A 2 mm sheet guard covers a motor on a robot's elbow. It is fixed only by a small foot at the motor's flange, and its free end stands 161 mm out. A shove of 200 N there would bend the foot. We want a piece between guard and motor that passes the shove into the motor's body.

From the motor's axis, seen from its free end, the guard's inner faces lie 33 mm to the right, 41 mm above and 48 mm below, with bends of 2 mm inner radius. The left side is open. The motor's end cap is 57.5 mm square with corners of about 25 mm radius, and 22 mm long. It ends 5 mm inside the guard's free end. It is plastic inside, so don't scratch or load it hard at one point.

The place is warm, with some coolant mist. One per robot, 400 a year.

The piece has to fill an uneven gap: 4 mm at the side, 12 mm above and 19 mm below. A flat shape of nitrile rubber does this in one part, and stands the coolant mist, in which natural rubber can swell. It spreads the push over the cap and doesn't mark it.

I make it a C, 43 mm wide and 89 mm high, open to the left like the guard. Its outer corners have 2.5 mm radius, to sit in the guard's bends. The inner edge follows the cap at 28.7 mm from the axis with 25 mm corners, so it touches lightly as far as the cap's left corners. There the cap curves away, by 0.8 mm at the legs' ends. Both legs end 10 mm left of the axis, enough to back the guard from above and below as well as from the side.

It is 6 mm thick, well within the cap's 22 mm. Its outer face goes 14 mm inside the guard's free end, which is 9 mm in from the cap's end; flush with the guard's edge, it would catch only 1 mm of the cap. A steel-rule die cuts it from sheet in one stroke, and glue holds it in the guard, so it needs no holes.

CAD program (build123d, mm):

```python
"""Guard buffer. Leads a knock on the guard's free end into the motor's body."""

import math
from dataclasses import dataclass
from build123d import *

ELBOW_RISE = 205


def level(z):
    """Sketches in x and y."""
    return Plane.XY.offset(z)


def closed(plane, bends):
    """A face bounded by arcs or corners, each a tuple of three points or one, with straight lines between them."""
    edges = []
    for bend, following in zip(bends, bends[1:] + bends[:1]):
        if len(bend) == 3:
            edges.append(Edge.make_three_point_arc(*bend))
        if (following[0] - bend[-1]).length > 1e-6:
            edges.append(Edge.make_line(bend[-1], following[0]))
    face = Face(Wire(edges))
    return (face if face.normal_at().Z > 0 else -face).moved(Location(plane))


def outline(plane, corners):
    """A polygon through (u, v), or (u, v, radius) where the corner is rounded."""
    points, bends = [Vector(*c[:2]) for c in corners], []
    for k, (corner, p) in enumerate(zip(corners, points)):
        if len(corner) < 3 or corner[2] <= 0:
            bends.append((p,))
            continue
        a, b = (points[k - 1] - p).normalized(), (points[(k + 1) % len(points)] - p).normalized()
        half = math.acos(a.dot(b)) / 2
        run = corner[2] / math.tan(half)
        bends.append((p + a * run, p + (a + b).normalized() * corner[2] * (1 / math.sin(half) - 1), p + b * run))
    return closed(plane, bends)


def polar(r, degrees):
    return r * math.cos(math.radians(degrees)), r * math.sin(math.radians(degrees))


@dataclass(frozen=True)
class BeltKind:
    """A timing belt's section: its back lies so far outside the pitch line, and its land so far inside."""
    name: str
    pitch: float
    width: float
    back: float
    land: float
    tooth: tuple

    @property
    def face(self):
        """The width of its pulleys."""
        return self.width + 2

    def radius(self, teeth):
        return teeth * self.pitch / math.tau


@dataclass(frozen=True)
class Belt:
    """A timing belt from a reducer's pulley to a motor's pulley."""
    kind: BeltKind
    driven: int
    driver: int
    teeth: int

    def radius(self, teeth):
        return self.kind.radius(teeth)

    @property
    def centres(self):
        a, b, length = self.radius(self.driven), self.radius(self.driver), self.teeth * self.kind.pitch
        c = length / 2
        for _ in range(30):
            lean = math.asin((a - b) / c)
            c = (length - a * (math.pi + 2 * lean) - b * (math.pi - 2 * lean)) / 2 / math.cos(lean)
        return c

    @property
    def lean(self):
        return math.asin((self.radius(self.driven) - self.radius(self.driver)) / self.centres)

    def point(self, s, h):
        """The point s along the loop, clockwise from the top of the driven pulley, and h outside the pitch line."""
        a, b, lean, c = self.radius(self.driven), self.radius(self.driver), self.lean, self.centres
        run, wrap = c * math.cos(lean), b * (math.pi - 2 * lean)
        if s < run:
            return (a + h) * math.sin(lean) + s * math.cos(lean), (a + h) * math.cos(lean) - s * math.sin(lean)
        if s < run + wrap:
            t = math.pi / 2 - lean - (s - run) / b
            return c + (b + h) * math.cos(t), (b + h) * math.sin(t)
        if s < 2 * run + wrap:
            s -= run + wrap
            return c + (b + h) * math.sin(lean) - s * math.cos(lean), -(b + h) * math.cos(lean) - s * math.sin(lean)
        t = lean - math.pi / 2 - (s - 2 * run - wrap) / a
        return (a + h) * math.cos(t), (a + h) * math.sin(t)

    def groove(self, driven):
        """The angle, from the line of centres, of a groove of that pulley."""
        s = -self.kind.pitch / 2 if driven else self.kind.pitch / 2 - self.centres * math.cos(self.lean)
        return math.degrees(math.pi / 2 - self.lean - s / self.radius(self.driven if driven else self.driver))


HTD_5M = BeltKind("HTD 5M", 5, 9, 1.17, 0.57, ((-1.7, 0), (-1.1, 1.55), (0, 2.05), (1.1, 1.55), (1.7, 0)))  # bears 160 N
J4_BELT = Belt(HTD_5M, 56, 35, 98)
SHEET = 2
J4_SERVO_ANGLE = 12.7
J4_SERVO_XZ = (polar(J4_BELT.centres, J4_SERVO_ANGLE)[0], ELBOW_RISE + polar(J4_BELT.centres, J4_SERVO_ANGLE)[1])
MOTOR_GUARD_THICK = SHEET
MOTOR_GUARD_WALL = J4_SERVO_XZ[0] + 35
BUFFER_THICK = 6
SERVO_CAP_HALF = 28.7
BUFFER_SHAPE = [(-10, -48), (MOTOR_GUARD_WALL - MOTOR_GUARD_THICK - J4_SERVO_XZ[0], -48, 2.5), (MOTOR_GUARD_WALL - MOTOR_GUARD_THICK - J4_SERVO_XZ[0], 41, 2.5), (-10, 41),
                (-10, SERVO_CAP_HALF), (SERVO_CAP_HALF, SERVO_CAP_HALF, 25), (SERVO_CAP_HALF, -SERVO_CAP_HALF, 25), (-10, -SERVO_CAP_HALF)]

with BuildPart() as buffer:
    extrude(outline(level(0), BUFFER_SHAPE), BUFFER_THICK)

result = buffer.part
```
